- A target on a cylinder's tail rod that trips an inductive switch. Each cylinder has two, so 1,200 a year.
- The rod is hard-chromed, 17.96 mm across, and moves 20 mm.
- Datum: the cap the rod comes out of. One target faces a switch at 16.5 mm with the rod in its low position; the other faces one at 62 with the rod 20 mm higher. Neither may trip the other's switch.
- The M12 switches point at the rod from a bracket whose face is 37 mm from the rod's axis. They can be screwed nearer.
- Each target is set on the machine, by hand, anywhere along the rod, and must then stay put.
- Only its own inertia loads it. Oil mist.

An inductive switch senses steel best and doesn't care which way round the target is turned, so a plain ring will do. C45 bar, turned, cross-drilled, tapped and blackened, is enough.

The bore is 18 mm, an easy slide on the rod. The outside is 32, which leaves 21 mm to the bracket for the switch's nose and nut. The straight rim is 11 mm high, nearly the width of the switch's face. In the low position the upper dog's rim ends at 48 mm, 8 short of its switch's edge. One end tapers to 24.

A single radial M5 thread, in the middle of the rim, takes a screw that bears on the rod. The 7 mm wall gives it more than one diameter of thread. Loosen it, slide the ring, tighten it again. The price is a screw head that sticks out and must be turned away from the switches.

CAD program (CadQuery, mm):

```python
"""Switch dog. z = 0 is its flat end, not the cap; the upper dog stands this way up, the lower one upside down."""

import cadquery as cq

M5 = 5
TAIL_D = 18
DOG_D, DOG_H, DOG_TIP_D, DOG_CONE, DOG_EDGE = 32, 14, 24, 3, 0.3
DOG_SCREW_Z = (DOG_H - DOG_CONE) / 2

dog = (
    cq.Workplane("XZ")
    .polyline([
        (TAIL_D / 2, 0),
        (DOG_D / 2, 0),
        (DOG_D / 2, DOG_H - DOG_CONE),
        (DOG_TIP_D / 2, DOG_H),
        (TAIL_D / 2, DOG_H),
    ])
    .close()
    .revolve(360, (0, 0, 0), (0, 1, 0))
    .faces("<Z").edges().chamfer(DOG_EDGE)
    .faces(">Z").edges(cq.selectors.RadiusNthSelector(0)).chamfer(DOG_EDGE)
)

screw_hole = (
    cq.Workplane("YZ", origin=(0, 0, DOG_SCREW_Z))
    .circle(M5 / 2)
    .extrude(DOG_D)
)

result = dog.cut(screw_hole)
```
